Two fingers hold a wafer pod down on its port plate. Each sits on a 5.98 mm upright shaft that swings 90° and back for every pod. We need the bearing for that shaft.

Heights are from the plate's top face. The plate is aluminium, 10 mm thick, with a 10.00 mm hole. The finger's 14 mm eye must turn with its underside at 10.5, because the pod's ledge lies at 10. Under the plate the shaft carries a lever, also with a 14 mm eye, whose top lies at -10.5. It must not rub on the plate.

Someone may pull the pod up with 80 N. One finger may take all of that, up to 21 mm from the shaft's axis. Above the plate, stay within 9 mm of the axis. Wafers stand close by in ISO class 2 air, so the bearing runs without oil. Make 40 a year.

The shaft turns slowly, dry and near wafers, so I use acetal. At 40 a year it is turned from bar, with spigot and bore cut in one chucking so that they share an axis.

The 10.06 mm spigot presses into the 10.00 mm hole. That closes the 6.1 mm bore by about 0.06, which leaves some 0.06 of play on the shaft.

A 14 mm collar stands on the plate and is 10.5 mm high. The finger rests on it and so passes 0.5 mm over the pod's ledge. The spigot ends 0.4 mm below the plate, so the lever meets plastic before it can touch the plate. If a hard pull ever shifted the bearing, the lever's eye is wider than the hole and would still hold.

The bore runs the full 20.9 mm. A pull of 80 N at 21 mm gives 1,680 N·mm, and a peak pressure of 6 x 1,680 / (6 x 20.9²) = 3.8 MPa, which is little for acetal.

CAD program (OpenSCAD, mm):

```openscad
// Hold-down bearing.

$fn = 96;

HOLD_LEDGE = 10;
PORT_T = 10;
HOLD_UNDER = HOLD_LEDGE + 0.5;
HOLD_BORE = 6.1;
HOLD_SPIGOT_D = 10;
HUB_R = 7;
LEVER_GAP = 0.5;

CHAMFER = 0.5;
spigot_r = (HOLD_SPIGOT_D + 0.06) / 2;
spigot_end = 0.1 - LEVER_GAP - PORT_T;  // its end keeps the lever off the port plate

rotate_extrude()
    polygon([
        [HOLD_BORE / 2, spigot_end],
        [spigot_r - CHAMFER, spigot_end],
        [spigot_r, spigot_end + CHAMFER],
        [spigot_r, 0],
        [HUB_R, 0],
        [HUB_R, HOLD_UNDER - CHAMFER],
        [HUB_R - CHAMFER, HOLD_UNDER],
        [HOLD_BORE / 2, HOLD_UNDER]
    ]);
```
